Air half of a needle valve for glue, worked by air at 4 to 7 bar on either side of a piston. 300 a year.

Datum: centre of the joint with the glue block below, z up.

- Glue block: 25 mm square, 3.4 mm screw holes at x ±9, y ±9.
- Rod, 4 mm, on the axis; a 4 x 2 O-ring holds the air in.
- Guide sleeve, 9.96 mm across, enters 6.4 mm and centres the block. Leakage collects in its groove at z 3.5 and must get out.
- Piston: 17.8 mm, sealing in an 18 mm bore; underside at z 30 when shut, 8 mm high, 2 mm lift. It goes in from above.
- Cap: M20 x 1, from its flange at z 62 down to z 55; an O-ring under the flange needs a 20.5 mm bore.
- Two M5 air elbows in front, 3 mm studs.
- Rear mount: 3.4 mm holes at x ±6.5, z 13.5.
- Screw heads stand beyond x ±13.7.

Glue reaches this half only as leakage, so it needs no stainless steel: it is milled from 6061-T6 and anodised, with the fits masked. It is 25 mm square to match the block below, and 62 mm high to the cap's flange.

The 18 mm bore runs from z 18 to 44. Above that it opens to 19 mm, so the piston's seal passes the upper air port without being cut, then enters over a 30° lead-in. The ports lie at z 22 and 48, one on each side of the piston.

Below z 18 the foot is solid around the rod. That gives room for the rod seal's gland, the sleeve's 10 mm seat, four M3 threads for the glue block and two for the mount. A 2 mm weep hole at z 3.5 lets leakage out.

The thinnest wall under pressure is 2.25 mm, at the cap's seal. At 7 bar the stress there is 0.7 x 20.5 / (2 x 2.25) = 3.2 MPa.

The model, in build123d:

```python
"""Valve body."""

import math
from build123d import *

PITCH = {3: 0.5, 4: 0.7, 5: 0.8, 6: 1.0}
LEAD_IN = 0.5
VALVE_S = 25
VALVE_CORNER = 1.5
BODY_H = 62
AIR_PORT_Z = (22, 48)
VALVE_BACK, VALVE_TIE = [(-6.5, 13.5), (6.5, 13.5)], [(x, y) for x in (-9, 9) for y in (-9, 9)]  # the mount holds the air body alone, so the fluid block comes off for cleaning
BORE_D = 18
BORE_FLOOR = 18
PLUG_D = 20
PLUG_L = 7
ROD_HOLE = 4.5
GLAND_D = 7.5
GLAND_W = 2.8
GUIDE_D = 10
GUIDE_UP = 6.5
WEEP_D = 2
WEEP_Z = 3.5
UP, DOWN, LEFT, RIGHT, FRONT, REAR = (0, 0, 1), (0, 0, -1), (-1, 0, 0), (1, 0, 0), (0, -1, 0), (0, 1, 0)
CUT = Mode.SUBTRACT
TURNS = {UP: (0, 0, 0), DOWN: (180, 0, 0), RIGHT: (0, 90, 0), LEFT: (0, -90, 0), REAR: (-90, 0, 0), FRONT: (90, 0, 0)}


def on(side, level, spots):
    """Places on the face that looks to that side; a spot is the two other coordinates, in the order x, y, z."""
    axis = [abs(v) for v in side].index(1)
    return [Location((*spot[:axis], level, *spot[axis:]), TURNS[side]) for spot in spots]


def boss(d, z0, z1, places=(Location(),), mode=Mode.ADD):
    with Locations(*[place * Pos(0, 0, (z0 + z1) / 2) for place in places]):
        Cylinder(d / 2, abs(z1 - z0), mode=mode)


def drilled(places, d, depth):
    boss(d, -depth, 0, places, CUT)


def tapped(places, size, depth, blind=True):
    """A thread at its major diameter; a blind one is drilled three pitches deeper."""
    drilled(places, size, depth)
    if blind:
        drilled(places, size - PITCH[size], depth + 3 * PITCH[size])


def coned(places, d, mouth):
    with Locations(*places):
        Cone(d / 2, mouth / 2, (mouth - d) / 2, align=(Align.CENTER, Align.CENTER, Align.MAX), mode=CUT)


def seat(places, d, depth, lead=LEAD_IN):
    """A bore that locates something, with its lead-in."""
    drilled(places, d, depth)
    coned(places, d, d + 2 * lead)


def gland(places, d, depth, lead=0.4):
    """A bore that an O-ring is pushed into, over a lead-in of 30 degrees."""
    drilled(places, d, depth)
    with Locations(*places):
        Cone(d / 2, d / 2 + lead, lead / math.tan(math.radians(30)), align=(Align.CENTER, Align.CENTER, Align.MAX), mode=CUT)


def valve_bar(z0, z1):
    with BuildSketch(Plane.XY.offset(z0)) as outline:
        RectangleRounded(VALVE_S, VALVE_S, VALVE_CORNER)
    extrude(outline.sketch, z1 - z0)


PLUG_GROOVE, PLUG_SEAT = (18.1, 2), 20.5

top, foot, mouth = on(UP, BODY_H, [(0, 0)]), on(DOWN, 0, [(0, 0)]), AIR_PORT_Z[1] - 4
with BuildPart() as body:
    valve_bar(0, BODY_H)
    drilled(top, PLUG_D - 1, BODY_H - mouth)  # the piston's seal passes the upper port without touching
    gland(on(UP, mouth, [(0, 0)]), BORE_D, mouth - BORE_FLOOR)
    drilled(top, PLUG_D, PLUG_L + 1.5)  # M20 x 1
    seat(top, PLUG_SEAT, PLUG_GROOVE[1], 0.3)  # plain bore for the cap's O-ring
    drilled(foot, ROD_HOLE, BORE_FLOOR)
    seat(foot, GUIDE_D, GUIDE_UP)
    gland(on(DOWN, GUIDE_UP, [(0, 0)]), GLAND_D, GLAND_W)
    drilled(on(RIGHT, VALVE_S / 2, [(0, WEEP_Z)]), WEEP_D, VALVE_S / 2)
    tapped(on(FRONT, -VALVE_S / 2, [(0, z) for z in AIR_PORT_Z]), 5, 5, blind=False)
    tapped(on(DOWN, 0, VALVE_TIE), 3, 8)
    tapped(on(REAR, VALVE_S / 2, VALVE_BACK), 3, 5)

result = body.part
```
